- A suspension arm rocks on this pin, up to 3.5° each way. It never turns fully.
- Datum: outer face of the bearing seat, z = 0, positive toward the arm.
- Two ball bearings, 25 mm bore and 12 mm wide, lie at z = −3 to −15 and −31 to −43. The pin must keep them, and the seat that holds them, from sliding off its end.
- The arm is a 12 mm steel plate from z = 2 to 14. It has a 31 mm bore and four M6 threads on a 44 mm circle, at 45° to its axes.
- Radial load: up to 2.1 kN at the middle of the arm.
- Floor dust and splashes.
- Three per vehicle at 200 vehicles a year: 600.

The arm hangs outside both bearings, so the pin is a short cantilever. The arm's middle is 17 mm from the first bearing's: 2,100 × 17 = 36 N m on a 25 mm shaft, or 23 MPa. C45 bar carries that easily and turns cleanly.

A 30.95 mm pilot fills the arm's bore and takes the radial load, which leaves the four M6 screws only to clamp. Its end, at z = −3, is also the shoulder for the first bearing's inner ring. The 56 mm head is just wide enough for socket heads on the 44 mm circle.

At the far end a 23.9 mm groove takes a circlip right behind the second bearing, with 2.7 mm of shaft beyond it. The screw holes are drilled in a jig. Zinc plating keeps rust off, but a usual 8 µm of it adds 0.016 mm to the diameter. Turned to a full 25 mm, the bearings' length would end at 25.016 mm, and the bearings' bores are 24.990 to 25.000 mm: they would have to be forced on. That length is therefore drawn at 24.987 mm, with the limits 24.980 to 24.993 mm (g6), measured over the zinc; before plating it is turned to 24.964 to 24.977 mm. The fit then runs from 0.003 mm tight to 0.020 mm loose, so that the bearings can be pushed on.

The model, in CadQuery:

```python
"""Pivot pin."""

import cadquery as cq

CLEAR = {3: 3.4, 4: 4.5, 5: 5.5, 6: 6.6, 8: 9}  # ISO 273 medium
LEAD_IN = 0.5  # chamfer on bores and shaft ends
PLAY = 0.05  # off a pilot's diameter
ARM_T = 12
ARM_GAP = 2
BIG = (25, 47, 12)  # bearing 6005: bore, outside, width
SPACER_L = 16
SHOULDER_T = 3
STACK = 2 * BIG[2] + SPACER_L
SHAFT_CLIP = (23.9, 1.3, 1.2)
PIN_PILOT, PIN_HEAD, PIN_CIRCLE = 31, (56, 6), 44
PIN_SEAT = BIG[0] - 0.013  # ISO 286 g6, 24.980 to 24.993 over the zinc: the bearings are pushed on

SEAT_CLIP_Z = -SHOULDER_T - STACK
PIN_FACE, PIN_END = ARM_GAP + ARM_T, SEAT_CLIP_Z - 4


def make_pivot_pin():
    seat = (
        cq.Workplane("XY", origin=(0, 0, PIN_END))
        .circle(PIN_SEAT / 2)
        .extrude(-SHOULDER_T - PIN_END)
        .faces("<Z")
        .edges()
        .chamfer(LEAD_IN)
    )
    pilot = (
        cq.Workplane("XY", origin=(0, 0, -SHOULDER_T))
        .circle((PIN_PILOT - PLAY) / 2)
        .extrude(PIN_FACE + SHOULDER_T)
        .faces("<Z")
        .edges()
        .chamfer(LEAD_IN)
    )
    head = (
        cq.Workplane("XY", origin=(0, 0, PIN_FACE))
        .circle(PIN_HEAD[0] / 2)
        .extrude(PIN_HEAD[1])
        .edges("%CIRCLE")
        .chamfer(LEAD_IN)
    )
    groove = (
        cq.Workplane("XY", origin=(0, 0, SEAT_CLIP_Z - SHAFT_CLIP[1]))
        .circle((BIG[0] + 1) / 2)
        .circle(SHAFT_CLIP[0] / 2)
        .extrude(SHAFT_CLIP[1])
    )
    screws = (
        cq.Workplane("XY", origin=(0, 0, PIN_FACE))
        .polarArray(PIN_CIRCLE / 2, 45, 360, 4)
        .circle(CLEAR[6] / 2)
        .extrude(PIN_HEAD[1])
    )
    return seat.union(pilot).union(head).cut(groove).cut(screws)


result = make_pivot_pin()
```
